The plastic canopies of a spraying drone are screwed to the floor plate near their nose. This part makes that connection, four times on each aircraft, so 800 are needed a year.

The datum is the line where the canopy's inner face meets the top of the floor.

- Floor: level, with an M4 nut already in it, 18 mm inside the datum.
- Canopy: 2 mm plastic, leaning 3° inward as it rises, with a 3.4 mm hole 16 mm up the wall. Its M3 screw comes from outside, and nobody can reach behind to hold a nut.
- Room: 28 mm inward from the datum, 20 mm wide, 50 mm high. The deck that closes it above goes on after this part is screwed down.
- Load: a hand pulling the canopy outward, 50 N at the screw.
- Damp air with traces of crop chemicals.

An angle joins the two faces, bent from 2 mm 5052-H32 sheet, which folds without cracking at an inside radius of 2 mm. The leg leans by the canopy's 3°, so the wall lies flat on it and is not strained by the screw.

The foot is 26 long and the leg 24 high, which leaves 8 mm beyond each hole's centre. The leg's hole is 4.2 mm for a pressed-in M3 nut, so the canopy screw needs no second hand. The foot has a 4.5 mm clearance hole. Its screw stands far enough from the leg for a driver to come straight down past the nut.

At 16 mm width, 50 N on a 16 mm lever bends the corner with 800 N·mm. Over 10.7 mm³ that is 75 MPa, well under the sheet's yield of at least 130 MPa. Annealed 5052 can yield at 65 MPa and won't do.

The part in build123d (millimetres):

```python
"""Canopy bracket."""

import functools
import math
from build123d import *

CLINCH_D = {3: 4.2, 4: 5.4}  # holes for M3 and M4 clinch nuts
CANOPY_DRAFT = 3
BRACKET = (26, 16, 24)
BRACKET_T = 2
BRACKET_HOLES = (18, 16)
CLEAR = {2: 2.4, 3: 3.4, 4: 4.5, 5: 5.5, 6: 6.6}
DOWN = (Align.CENTER, Align.CENTER, Align.MAX)
sin = lambda degrees: math.sin(math.radians(degrees))
cos = lambda degrees: math.cos(math.radians(degrees))
tan = lambda degrees: math.tan(math.radians(degrees))


def outline(points, plane=Plane.XY):
    """A closed outline; a third number rounds that corner."""
    area = sum(a[0] * b[1] - a[1] * b[0] for a, b in zip(points, [*points[1:], points[0]]))
    with BuildSketch(plane) as sketch:
        Polygon(*[p[:2] for p in (points if area > 0 else points[::-1])], align=None)
        for x, y, radius in (p for p in points if len(p) > 2 and p[2]):
            fillet(sketch.vertices().sort_by_distance((x, y, 0))[0], radius)
    return sketch.sketch


def holes(points, d, top, depth, plane=Plane.XY):
    """Holes from the height top, down the plane's normal."""
    with Locations(*[plane.location * Pos(*p, top) for p in points]):
        Cylinder(d / 2, depth, align=DOWN, mode=Mode.SUBTRACT)


@functools.cache
def make_canopy_bracket():
    """Its corner is the origin; the leg leans with the canopy's wall."""
    foot, width, high = BRACKET
    lean, t = tan(CANOPY_DRAFT), BRACKET_T / cos(CANOPY_DRAFT)
    top = (-high * sin(CANOPY_DRAFT), high * cos(CANOPY_DRAFT))
    with BuildPart() as bracket:
        extrude(outline([(-foot, 0), (0, 0, 2 * BRACKET_T), top, (top[0] - BRACKET_T * cos(CANOPY_DRAFT), top[1] - BRACKET_T * sin(CANOPY_DRAFT)),
                         (-t - BRACKET_T * lean, BRACKET_T, BRACKET_T), (-foot, BRACKET_T)], Plane.XZ), width / 2, both=True)
        holes([(-BRACKET_HOLES[0], 0)], CLEAR[4], BRACKET_T, BRACKET_T)
        holes([(0, 0)], CLINCH_D[3], 1, BRACKET_T + 2, Plane(BRACKET_SCREW))
    return bracket.part


BRACKET_SCREW = Rot(0, -CANOPY_DRAFT, 0) * Pos(0, 0, BRACKET_HOLES[1]) * Rot(0, 90, 0)

result = make_canopy_bracket()
```
